When a pump's follower is drawn out of a sealant pail, the pail tries to rise with it. We need a post on each side to hold a small catch over the pail's lowest rib. Heights are from the steel base on which pail and posts stand; distances are from the pail's axis.

The ribs reach out to 161 mm, and an air cylinder's flat side begins at 172.5. The post must stand between them. The catch is a block 60 wide and 14 high, fixed by two M5 screws 30 mm apart. For pails 305 to 345 mm high, the top of the lowest rib lies at 243 to 283 mm. The next rib begins 26 mm above that.

If the follower sticks, each post takes up to 920 N upward, acting about 157 mm from the axis. Expect silicone smears and wiping with solvent. Quantity: 120 a year, two per machine.

Only 11.5 mm is free between rib and cylinder, so the post is a flat plate. At 6 mm thick, with its inner face 164 mm from the axis, it clears the rib by 3 mm and the cylinder by 2.5.

The pull acts about 10 mm inside the plate's middle. 920 N x 10 mm on a section 60 wide less two 5 mm holes gives 9,200 / 300 = 31 MPa, and direct tension adds 3. S235 is ample and welds to the steel base. The weld runs along the inner face, which the pull would open, and round the ends; outside, a 3 mm fillet would strike the cylinder's foot.

Pails differ by 40 mm in height, so five pairs of M5 threads stand 10 mm apart, from 252 to 292 mm. In the lowest pair the catch's underside is at 245, 2 mm over the rib of a 305 mm pail. The highest pair leaves the same 2 mm on a 345 mm one. Between these, a catch 14 high in the 26 mm between two ribs allows steps of 12 mm at most; steps of 20 would leave no place for it on pails of 307 to 315 and 327 to 335 mm. The plate is 60 wide like the catch and 302 high, laser cut and then tapped.

The model, in FreeCAD:

```python
"""Pail post, drawn lying flat: y is the height above the base, and the face at z = 6 looks toward the pail."""

import FreeCAD as App
import Part
from FreeCAD import Vector


def both(v):
    return -v, v


def row(count, pitch, middle=0):
    return [middle + (k - (count - 1) / 2) * pitch for k in range(count)]


def grid(xs, ys):
    return [(x, y) for x in xs for y in ys]


def around(centres, pattern):
    return [(x + u, y + v) for x, y in centres for u, v in pattern]


PAIL_POST_T = 6
CATCH_HOLES = grid(both(15), [0])
CATCH_ZS = row(5, 10, 272)  # the catch has 12 mm to spare between two ribs, so steps must be no longer


def holes(d, centres, depth):
    return [Part.makeCylinder(d / 2, depth, Vector(x, y, 0)) for x, y in centres]


p = Part.makeBox(60, CATCH_ZS[-1] + 10, PAIL_POST_T, Vector(-30, 0, 0))
p = p.makeFillet(2, [e for e in p.Edges if e.BoundBox.ZLength > PAIL_POST_T / 2])
p = p.cut(holes(5, around(grid([0], CATCH_ZS), CATCH_HOLES), PAIL_POST_T))

result = p
Part.show(result)
```
